A slot in the side of a pneumatic unit must be closed against weld spatter. Heights are from the line through two M4 threads, 20 mm apart, that are there for the purpose.

- The slot is 10 mm wide and 52 mm high with round ends, and its middle lies 9.5 mm above the line.
- It opens into a cross-shaped pocket: 13 x 54 mm round the slot, with 2 mm corners, and 30 x 20 mm round the threads, with 3 mm corners. The pocket is 2 mm deep at its shallowest.
- A steel part moves past, 0.5 mm behind the pocket's floor.
- The cover should not stand out of the pocket, though its screw heads may.
- It comes off in service, without special tools.
- 1,000 a year.

This is a flat closure, so it is laser cut from 1.52 mm DC01 sheet, tumbled and nickel plated. No bend is needed. The thickness stays 0.48 mm below the pocket's edge where that is shallowest, and it is stiff enough to lie flat on two screws.

The upright part is 12 x 53 mm. It overlaps the slot by 1 mm at each side and 0.5 mm at each end, and rests on the pocket's floor all round, so nothing reaches the part that moves behind it. It has at least 0.5 mm of play in the pocket.

Wings of 29 x 16 mm carry the two 4.5 mm screw holes. Corners are rounded to 1.8 mm, which clears the pocket's corners.

CAD program (OpenSCAD, mm):

```openscad
// Window cover.

$fn = 96;
eps = 0.01;

M4_CLEAR = 4.5;
WINDOW_Z = 46.5;
WING_Z = 37;
COVER_SCREW_PITCH = 20;
COVER_T = 1.52;
COVER_W = 12;
COVER_H = 53;
COVER_R = 1.8;
COVER_WING_W = 29;
COVER_WING_H = 16;

module outline() {
    // rounds the outer and the inner corners alike
    offset(r = COVER_R)
        offset(r = -2 * COVER_R)
            offset(delta = COVER_R) {
                translate([0, WINDOW_Z - WING_Z])
                    square([COVER_W, COVER_H], center = true);
                square([COVER_WING_W, COVER_WING_H], center = true);
            }
}

module cover() {
    difference() {
        linear_extrude(COVER_T)
            outline();
        for (x = [-1, 1] * COVER_SCREW_PITCH / 2)
            translate([x, 0, -eps])
                cylinder(d = M4_CLEAR, h = COVER_T + 2 * eps);
    }
}

cover();
```
